- Carries the motor of a bench vacuum pump in line with the pump's shaft, and admits cooling air between motor and pump.
- Datum: the pump's rear face and the shaft axis. Positions in mm (right, up), seen from the motor.
- Pump side: M6 threads at (±49, 73) and (±49, −71); 5 mm dowels, 6 mm proud, at (−43.5, 89) and (43.5, −57).
- Sleeves 8 mm wide, with 8.5 mm screw heads, stand at (±53.5, 84) and (±53.5, −60). They hold the oil case and must stay tight while the motor slides off.
- Motor: IEC 71 B14, face 17 mm from the datum, spigot 70 mm, four M6 threads on an 85 mm circle at 45°, end shield 130 mm wide. The pump's base lies 81 mm below the axis.
- Air comes from the sides and enters 1,460 mm² of vents in the rear face, within 39 mm of the axis.
- Load: 7.3 kg, centred about 90 mm behind the motor's face, and 2.5 N m.
- 3,000 a year, one per pump.

The flange must centre the motor, let air in, and come off without disturbing the oil case. A 7 mm plate carries the motor, and four corner ears, each about 22 × 28 mm, stand it 10 mm off the pump.

- **Air:** the gaps between the ears open roughly 3,800 mm², over twice the vents' area. Countersunk motor screws keep their heads out of this path.
- **Service:** 9 mm holes run right through the ears, so the flange slides over the 8.5 mm heads. Its own four screws have 6.6 mm holes.
- **Alignment:** the 70 mm bore centres the motor. The dowel holes are 5.05 mm wide, which lets the flange slide on with little play, and 9 mm deep for pins 6 mm proud.
- **Load:** the motor's 72 N acts 107 mm from the pump, or 7.7 N m. Over the 144 mm between the screw rows, the upper pair takes only about 53 N.
- **Outline:** the plate is 120 mm wide, with a 134 mm round that covers the end shield.

Thick ears beside a thinner plate need sound metal, so it is gravity die cast in A356 with 2° of draft, milled from both sides and painted.

The part in CadQuery (millimetres):

```python
"""Motor flange."""

import math

import cadquery as cq

WIDTH = 120
TOP = 95
BOTTOM = -80
CORNERS = [(y, z) for y in (-53.5, 53.5) for z in (-60, 84)]
CLEAR = {4: 4.5, 5: 5.5, 6: 6.6, 8: 9}
DOWEL_SLIP = 5.05
DOWEL_HOLE = 9
SLEEVE_HOLE = 9
FLANGE_L, FLANGE_T, FLANGE_R, FLANGE_LOW, FLANGE_STOCK, EAR_W, EAR_H = 17, 7, 67, BOTTOM + 1, 1, 22, 28
SPIGOT_D = 70
MOTOR_PCD = 85
COUNTERSINK_D = 13.5
FLANGE_SCREWS, FLANGE_DOWELS = [(y, z) for y in (-49, 49) for z in (-71, 73)], [(-43.5, 89), (43.5, -57)]


def rear(x):
    """A face that looks toward the motor; its sketch axes are y and z."""
    return cq.Workplane("YZ", origin=(x, 0, 0))


def flange_casting():
    """Four ears stand the plate off the housing; cooling air comes in between them."""
    end = FLANGE_L + FLANGE_STOCK
    a, b, c = WIDTH / 2 - EAR_W, FLANGE_LOW + EAR_H, TOP - EAR_H
    half = [(a, FLANGE_LOW - 20), (a, b), (WIDTH, b), (WIDTH, c), (a, c), (a, TOP + 20)]
    points = half + [(-y, z) for y, z in reversed(half)]

    # The round plate bulges out of the sides of the rectangle between -s and s
    w = WIDTH / 2
    s = math.sqrt(FLANGE_R**2 - w**2)
    plate = (
        cq.Sketch()
        .segment((w, FLANGE_LOW), (w, -s))
        .arc((w, -s), (FLANGE_R, 0), (w, s))
        .segment((w, s), (w, TOP))
        .segment((w, TOP), (-w, TOP))
        .segment((-w, TOP), (-w, s))
        .arc((-w, s), (-FLANGE_R, 0), (-w, -s))
        .segment((-w, -s), (-w, FLANGE_LOW))
        .segment((-w, FLANGE_LOW), (w, FLANGE_LOW))
        .assemble()
        .vertices()
        .fillet(3)
        .reset()
    )
    flange = rear(end).placeSketch(plate).extrude(-FLANGE_L - 2 * FLANGE_STOCK, taper=2)

    outline = cq.Sketch().polygon(points + points[:1]).vertices().fillet(4).reset()
    gap = (
        rear(-FLANGE_STOCK)
        .placeSketch(outline)
        .extrude(end - FLANGE_T, taper=2)
        .faces(">X")
        .edges()
        .fillet(2)
    )
    return flange.cut(gap)


flange = (
    flange_casting()
    .intersect(cq.Workplane("XY").box(FLANGE_L, 2 * WIDTH, 4 * TOP, centered=(False, True, True)))
    .copyWorkplane(rear(0))
    .circle(SPIGOT_D / 2)
    .cutBlind(FLANGE_L)
    .pushPoints(CORNERS)
    .circle(SLEEVE_HOLE / 2)
    .cutBlind(FLANGE_L)
    .pushPoints(FLANGE_SCREWS)
    .circle(CLEAR[6] / 2)
    .cutBlind(FLANGE_L)
    .pushPoints(FLANGE_DOWELS)
    .circle(DOWEL_SLIP / 2)
    .cutBlind(DOWEL_HOLE)
    .copyWorkplane(
        cq.Workplane(cq.Plane(origin=(FLANGE_L - FLANGE_T, 0, 0), xDir=(0, 1, 0), normal=(-1, 0, 0)))
    )
    .polarArray(MOTOR_PCD / 2, 45, 360, 4)
    .cskHole(CLEAR[6], COUNTERSINK_D, 90)
)

result = flange
```
